Design the large wheel of the spur stage between a servo motor and a robot's waist reducer. It sits on the reducer's hollow input, whose shoulder is the datum: 200 mm across, with a 150 mm journal above it and six M8 threads on a 176 mm circle. The motor's pinion has 28 teeth of module 3 and 20°, and its axis is 201 mm away. Its teeth reach from 2 mm below the shoulder to 28 mm above. The motor gives up to 115 N m in peaks and runs at up to 3,000 rpm, both ways. The housing around the wheel is 336 mm in bore, and its roof is 32 mm above the shoulder. The stage runs in grease. We build 400 a year.

The centre distance fixes the teeth: 2 · 201 / 3 − 28 = 106. The tip circle is then 324 mm, 6 mm clear of the housing all round.

The tooth force is 115 / 0.042 = 2,740 N. I make the face 24 mm wide, so the pinion overlaps it on both sides. Contact stress is about 190 · 2.5 · √(2,740 / (24 · 84) · 134 / 106) = 620 MPa. Tempered steel would have little left at that, so I choose 16MnCr5, case hardened. The pitch line runs at 13 m/s, which calls for ground flanks; 0.15 mm of backlash is cut into the teeth.

The blank is a plain disc cut from plate, ground flat, milled and hobbed. Hardening can warp it and move the bore by more than its 0.04 mm of play, so faces and bore keep grinding stock until then; they are ground to size after it, and the flanks last, running true to the bore. Its bore of 150.04 mm slides onto the journal and centres it. Six M8 screws clamp it, in counterbores 9 mm deep, so no head stands above the face.

The model, in CadQuery:

```python
"""Waist centre gear."""

import math
import cadquery as cq


def polar(radius, degrees):
    return radius * math.cos(math.radians(degrees)), radius * math.sin(math.radians(degrees))


CLEARANCE = {3: 3.4, 4: 4.5, 5: 5.5, 6: 6.6, 8: 9, 10: 11, 12: 13.5, 16: 17.5, 20: 22}  # ISO 273
COUNTERBORE = {5: 10, 6: 11, 8: 15, 10: 18, 12: 22, 16: 26}
LEAD_IN = 0.8
BACKLASH = 0.15

WAIST_WHEEL_MODULE = 3
WAIST_WHEEL_TEETH = 106
WAIST_WHEEL_WIDTH = 24
WAIST_WHEEL_BORE = 150


def tooth_gaps(module, teeth, width):
    """What the hob takes from the blank of an involute spur gear (20 degrees) that has a tooth on +x."""
    pitch = module * teeth / 2
    base, root, tip = pitch * math.cos(math.radians(20)), pitch - 1.25 * module, pitch + module + 0.3

    def involute(angle):
        return math.tan(angle) - angle

    def half_gap(r):
        return math.degrees(math.pi / 2 / teeth + BACKLASH / 2 / pitch - involute(math.radians(20))
                            + involute(math.acos(min(base / r, 1))))

    radii = [root + (tip - root) * k / 5 for k in range(6)]
    right, left = [[polar(r, 180 / teeth + side * half_gap(r)) for r in radii[::side]] for side in (-1, 1)]
    gap = (
        cq.Workplane("XY")
        .spline(right)
        .lineTo(*left[0])
        .spline(left[1:], includeCurrent=True)
        .close()
        .extrude(width)
        .val()
    )
    return cq.Workplane("XY").polarArray(0, 0, 360, teeth).eachpoint(lambda loc: gap.moved(loc))


result = (
    cq.Workplane("XY")
    .circle(WAIST_WHEEL_MODULE * (WAIST_WHEEL_TEETH + 2) / 2)
    .extrude(WAIST_WHEEL_WIDTH)
    .faces(">Z").workplane()
    .hole(WAIST_WHEEL_BORE + 0.04)
    .faces(">Z").edges(cq.selectors.RadiusNthSelector(0))
    .chamfer(LEAD_IN)
    .faces(">Z").workplane(origin=(0, 0, WAIST_WHEEL_WIDTH))
    .polarArray(176 / 2, 30, 360, 6)
    .cboreHole(CLEARANCE[8], COUNTERBORE[8], 9)
    .cut(tooth_gaps(WAIST_WHEEL_MODULE, WAIST_WHEEL_TEETH, WAIST_WHEEL_WIDTH))
)
```
